- Grips a straight solder tube beside a soldering iron and lets its slope be set by hand.
- Tube: 4 mm nominal, drawn to minus tolerance, thin-walled. It must slide through for setting its length, and then be locked.
- Support: the flat side of a 10 mm square upright bar. An M4 screw passes through the bar and enters this part by 5.2 mm; that screw is the turning axis.
- The tube's axis crosses the turning axis at a right angle, 15 mm from the bar's side.
- The lower end of the bar is 5 mm below the turning axis.
- Loads are a few newtons from the wire and from an accidental touch.
- The clamp moves up and down with the iron, so it should be light.
- Quantity: 200 a year.

Two holes at right angles and a locking screw fit in a short block, so this is 10 mm square 6061-T6 bar, sawn 20 mm long and drilled.

One end bears on the upright bar and has an M4 thread 7 mm deep, enough for the 5.2 mm of screw. Tightening that screw locks the slope by friction between two 10 mm faces.

The tube passes through a 4 mm cross hole, 15 mm from that end. The tube's minus tolerance lets it slide. The M4 tap drill ends at 9.1 mm and the tube hole begins at 13 mm, so 3.9 mm of metal separates them. Beyond the tube 3 mm remain.

An M3 thread runs from the top face into the tube hole. The wall there is 3 mm, so a 3 mm set screw is fully engaged and ends flush when it touches the tube. It must only be nipped: at 0.3 N m it would press with about 500 N, which can dent the thin wall, so that the tube no longer slides and the wire may jam. To hold 5 N along the tube, with friction of 0.2 on both sides, 5 / (2 x 0.2) = 12.5 N is enough.

The part in CadQuery (millimetres):

```python
"""Tube clamp."""

import cadquery as cq

PITCH = {2: 0.4, 3: 0.5, 4: 0.7, 5: 0.8}
HANGER_S = 10
CLAMP_L, CLAMP_TUBE_AT, CLAMP_TUBE_D, CLAMP_TAP = 20, 15, 4, 7


def blind_thread(body, face, d, point, depth):
    """A tapped hole from point into the face, drilled three pitches deeper."""
    return (
        body.faces(face).workplane(origin=point)
        .hole(d, depth)
        .faces(face).workplane(origin=point)
        .hole(d - PITCH[d], depth + 3 * PITCH[d])
    )


part = cq.Workplane("XY").box(CLAMP_L, HANGER_S, HANGER_S, centered=(False, True, True))
part = blind_thread(part, "<X", 4, (0, 0, 0), CLAMP_TAP)
part = (
    part.faces("<Y").workplane(origin=(CLAMP_TUBE_AT, 0, 0))
    .hole(CLAMP_TUBE_D)
    .faces(">Z").workplane(origin=(CLAMP_TUBE_AT, 0, 0))
    .hole(3, HANGER_S / 2)
)

result = part
```
